- Two identical pieces form the side wall of a vacuum chamber's lid; design one. They meet at the lid's mid-plane.
- Datum: the lid's centre and its lower sealing face. The wall joins two stainless frames, one from 0 to 16 mm up and one from 174 to 190 mm.
- Both frames have an opening of 312 x 334 mm with 12 mm corner radii and are 20 mm wide all round. The wall should be flush with the opening.
- Inside, a hot plate of up to 400 °C comes within 6 mm of the wall.
- Loads: 0.101 MPa from outside, and 12 kN of air pressure on the lid, pressing down through the wall. Fifty cycles an hour.
- It sees vacuum, nitrogen and flux vapour, and must be gas-tight and easy to wipe.
- 80 a year.

Milling the lid's wall from solid would turn most of a large stainless block into chips. I bend it from 6 mm 304 sheet instead, which welds gas-tight and stands up to flux.

Each piece is a U: a 312 mm back and two 167 mm legs, with 12 mm inside radii that match the frames. Two of them close the ring with two straight seams, in the middle of flat sides. Four flat plates would need four seams, all in the corners, where flux is hardest to wipe off. The open U also comes off the bending punch freely.

The wall is 158 mm high and held by the frames at both edges. As a clamped strip it sees 0.5 x 0.101 x 158² / 6² = 35 MPa. The 12 kN from above spreads over some 7,700 mm² and adds under 2 MPa.

The metal lies outside the opening, so the inside is flush and the hot plate keeps its 6 mm. The welded lid is passivated.

The part in OpenSCAD (millimetres):

```openscad
// Lid wall.

$fn = 96;

LID_INSIDE = [312, 334, 190];
LID_R = 12;
LID_WALL = 6;
LID_FLANGE = [20, 16];
eps = 0.01;

x = LID_INSIDE[0] / 2;
y = LID_INSIDE[1] / 2;

// An outline from y = start to y = depth, its two far corners rounded.
module bay(half_width, depth, r, start = 0) {
    hull() {
        translate([-half_width, start])
            square([2 * half_width, depth - r - start]);
        for (side = [-1, 1])
            translate([side * (half_width - r), depth - r])
                circle(r);
    }
}

// Sheet bent around three sides, open at y = 0; LID_R is the inside radius.
translate([0, 0, LID_FLANGE[1]])
    linear_extrude(LID_INSIDE[2] - 2 * LID_FLANGE[1])
        difference() {
            bay(x + LID_WALL, y + LID_WALL, LID_R + LID_WALL);
            bay(x, y, LID_R, start = -eps);
        }
```
